A steered driving wheel on a warehouse vehicle needs a tread that grips smooth concrete and also lets the wheel turn on the spot. Its iron rim is 186 mm in diameter and 74 wide, with 1 mm chamfers at its edges, blasted and primed, with four grooves 4 mm wide and 1 deep at 9 and 27 mm to either side of the mid-plane; the rolling radius must be 100 mm, and a fixed tray lies 104 mm above the axle. The tread carries 1450 N and passes up to 900 N of thrust either way, runs indoors on dry floors, and 400 are needed a year.

Grip, wear and a steady radius under load point to a firm polyurethane. I use a thermoplastic grade of 92 Shore A and mould it straight onto the rim, which stands in the mould as an insert. It fills the four grooves, which keep it from creeping sideways. They run round the rim, so the thrust is left to the bond, and passes mainly under the contact patch. I estimate this patch at 15 × 35 mm, which makes 900 N / 525 mm² = 1.7 MPa. A sound bond of polyurethane to blasted and primed iron holds 5 MPa or more, so it suffices, but the grooves are no substitute for it.

The tread is 7 mm thick in the middle and 5.5 at the edges. This slight crown keeps the load near the mid-plane, so less rubber scrubs sideways when the wheel steers while standing. The shoulders are rounded to 3 mm.

At 70 mm wide it leaves 2 mm of bare rim on each side: 1 mm at full diameter, where the mould can close on the iron, and the chamfer.

The part in FreeCAD (millimetres):

```python
"""Tyre."""

import math
import FreeCAD as App
import Part
from FreeCAD import Vector

WHEEL_R = 100
TYRE_W = 70
HUB_R = 93
HUB_GROOVES = (-27, -9, 9, 27)
GROOVE_W = 4
GROOVE_DEEP = 1
RIM = [(r, z + dz) for z in HUB_GROOVES for r, dz in ((HUB_R, -GROOVE_W / 2), (HUB_R - GROOVE_DEEP, -GROOVE_W / 2), (HUB_R - GROOVE_DEEP, GROOVE_W / 2), (HUB_R, GROOVE_W / 2))]  # the grooves key the tyre

CROWN = 1.5  # the tread's drop from its middle to its sides
SHOULDER_R = 3


def make_tyre():  # thermoplastic polyurethane, 92 Shore A
    half = TYRE_W / 2
    tread_r = (half**2 + CROWN**2) / (2 * CROWN)
    tread_x = WHEEL_R - tread_r

    # the shoulder arcs touch the tread and the flat sides
    shoulder_z = half - SHOULDER_R
    shoulder_x = tread_x + math.sqrt((tread_r - SHOULDER_R)**2 - shoulder_z**2)
    a = math.atan2(shoulder_z, shoulder_x - tread_x)
    mid = (a + math.pi / 2) / 2
    end_x, end_z = tread_x + tread_r * math.cos(a), tread_r * math.sin(a)
    mid_x = shoulder_x + SHOULDER_R * math.cos(mid)
    mid_z = shoulder_z + SHOULDER_R * math.sin(mid)

    lower = Part.Arc(Vector(shoulder_x, 0, -half), Vector(mid_x, 0, -mid_z), Vector(end_x, 0, -end_z))
    tread = Part.Arc(Vector(end_x, 0, -end_z), Vector(WHEEL_R, 0, 0), Vector(end_x, 0, end_z))
    upper = Part.Arc(Vector(end_x, 0, end_z), Vector(mid_x, 0, mid_z), Vector(shoulder_x, 0, half))
    points = [(shoulder_x, half), (HUB_R, half), *RIM[::-1], (HUB_R, -half), (shoulder_x, -half)]
    hub = Part.makePolygon([Vector(x, 0, z) for x, z in points])

    profile = Part.Wire([lower.toShape(), tread.toShape(), upper.toShape(), *hub.Edges])
    return Part.Face(profile).revolve(Vector(0, 0, 0), Vector(0, 0, 1), 360)


result = make_tyre()
Part.show(result)
```
